An exoskeleton wearer has a three-key hand controller hanging at the chest, and this part is its rear half; it sees sweat, knocks and tugs on its strap, and 200 are needed a year. Taking the controller's centre as datum (x sideways, y away from the keys, z up), the front half is 29 mm wide and 90 high with corners of 10 mm radius and 2 mm walls, and ends at y −4, where a 23 × 83 mm key board lies against the joint, with 2.2 mm screws at (−6, 15) and (0, −36) that thread into the front half. A 4.2 mm cable enters from above at x 0, y 5 through a grommet for a 6.4 mm hole in a 2 mm wall, and a strap 12 mm wide and 1 thick must loop on at one side.

At 200 a year a mould for a small box with a strap loop on its side makes little sense, so I print it in PA12 powder. That also lets the loop grow straight out of the wall.

The case continues the front half's outline and 2 mm walls, and is 20 mm deep behind the joint, which leaves room for slack in the cable. Its corners are rounded, since it rubs on the chest.

Two 7 mm posts rise from the back wall to the joint and press on the board, so the same two screws clamp the board and close the case. The heads sit deep in 4.7 mm bores, with 2 mm of nylon under them, and cannot catch on clothing.

The cable's hole is 6.4 mm in the top wall. At the side, a bridge 3 mm thick stands over a slot of 13 × 1.5 mm, which leaves the strap 1 mm to spare in width and 0.5 in thickness.

The part in CadQuery (millimetres):

```python
"""Controller case."""

import cadquery as cq

CLEAR = {2: 2.4, 2.2: 2.6, 2.5: 2.9, 2.9: 3.4, 3: 3.4, 4: 4.5, 5: 5.5}  # clearance holes
FLAT_BAR = 6
GROMMET_HOLE = 6.4
WALL = 2
HAND_W, HAND_D, HAND_H, HAND_SEAM = 29, 32, 90, -4
HAND_SCREWS = [(-6, 15), (0, -36)]
HAND_LEAD, HAND_BAR = (0, 5), (HAND_W / 2 + 3, 4, -14)
HANGER_W = 12


def bosses(places, d, start, end):
    """Round bars along y, at places (x, z), from start to end."""
    return cq.Workplane("XZ", origin=(0, start, 0)).pushPoints(places).circle(d / 2).extrude(start - end)


def hand_body(inset):
    return (
        cq.Workplane("XY")
        .box(HAND_W - 2 * inset, HAND_D - 2 * inset, HAND_H - 2 * inset)
        .edges("|Y")
        .fillet(10 - inset)
        .faces("|Y")
        .edges()
        .fillet(5 - inset)
    )


bar_x, bar_y, bar_z = HAND_BAR

case = hand_body(0).cut(hand_body(WALL))
case = case.cut(
    cq.Workplane("XZ", origin=(0, HAND_SEAM, 0)).rect(2 * HAND_W, 2 * HAND_H).extrude(HAND_D)
)
case = (
    case.union(bosses(HAND_SCREWS, 7, HAND_SEAM, HAND_D / 2 - 1))
    .cut(bosses(HAND_SCREWS, CLEAR[2.2], HAND_SEAM, HAND_D))
    .cut(bosses(HAND_SCREWS, 4.7, HAND_SEAM + 2, HAND_D))
)
case = case.cut(
    cq.Workplane("XY", origin=(0, 0, HAND_H / 2 - 6))
    .center(*HAND_LEAD)
    .circle(GROMMET_HOLE / 2)
    .extrude(HAND_H / 2 + 6)
)

# bridge for the hanger strap
bridge = (
    cq.Workplane("XY", origin=(bar_x - 1.2, bar_y, bar_z))
    .rect(5.4, HANGER_W + 4)
    .extrude(FLAT_BAR - 0.5)
    .edges("|Z")
    .fillet(1)
)
strap_slot = (
    cq.Workplane("XY", origin=(HAND_W / 2 + 0.75, bar_y, bar_z))
    .rect(1.5, HANGER_W + 1)
    .extrude(FLAT_BAR)
)
case = case.union(bridge).cut(strap_slot)

result = case
```
